For the brush arms of a tracked washing robot we need a fixed axle that stands out from the inside of the chassis wall.

- Wall: aluminium, 3 mm thick, with a 6.6 mm hole that can be reached from outside.
- On the axle swings an acetal bush with a 10.1 mm bore, 37.1 mm long and 14 mm across at its far end. It must be kept on, with a little end play.
- 160 pieces a year.
- Room inwards: 55 mm from the wall.
- Load: 180 N across the axle, centred 22 mm from the wall. It swings through 15°.
- Always wet, never greased. The arm must come off with hand tools.

The axle is a cantilever, so its root decides. The moment there is 180 N x 22 mm = 4 N m.

It is turned from 303 stainless, which resists the water and gives the bush a smooth partner. The shank is 9.95 mm, a running fit in the 10.1 mm bore, and 37.7 mm long, 0.6 mm more than the bush. A head 16 mm across and 3 mm thick keeps the bush on.

The foot has an M6 thread 12 mm deep, and one screw from outside pulls it flat against the wall. Undoing that screw frees the arm, but only if the pin stands still. With a plain round head it couldn't be held: once the foot slips on the wall, a screw that sticks in its thread would turn the pin with it in the bush. So the head has two milled flats, 13 mm apart and over the full 3 mm, for an open spanner; 13 mm still keeps the 10.1 mm bore on. The thread hollows the root to 84 mm³, which gives 47 MPa. Turning, tapping and parting off take one chucking; afterwards the head is faced, its flats are milled and the pin is passivated.

The part in CadQuery (millimetres):

```python
"""Pivot pin."""

import cadquery as cq

LEAD = 0.3
PITCH = {3: 0.5, 4: 0.7, 5: 0.8, 6: 1, 8: 1.25, 14: 1.5, 16: 1.5, 20: 1.5}
BODY_X = 197
AXLE_THREAD = 12
ARM_X = 175
ARM_W = 30
PIN_D = 10
PIN_FLATS = 13  # across the head, for the spanner that holds the pin while its screw is undone


def tap(part, size, depth):
    """A blind thread with its core hole running on below it."""
    return part.cboreHole(size - PITCH[size], size, depth, depth + 3 * PITCH[size])


PIN_L = BODY_X - ARM_X + ARM_W / 2 + 0.7


def make_pivot_pin():
    shank = cq.Workplane("XY").circle((PIN_D - 0.05) / 2).extrude(PIN_L).faces("<Z").edges().chamfer(LEAD)
    head = cq.Workplane("XY", origin=(0, 0, PIN_L)).circle(16 / 2).extrude(3).edges("%CIRCLE").chamfer(LEAD)
    part = tap(shank.union(head).faces("<Z").workplane(origin=(0, 0, 0)), 6, AXLE_THREAD)
    flats = (
        cq.Workplane("XY", origin=(0, 0, PIN_L))
        .pushPoints([(0, s * (PIN_FLATS + 16) / 2) for s in (-1, 1)])
        .box(16, 16, 16)  # passes clear of the shank
    )
    return part.cut(flats)


result = make_pivot_pin()
```
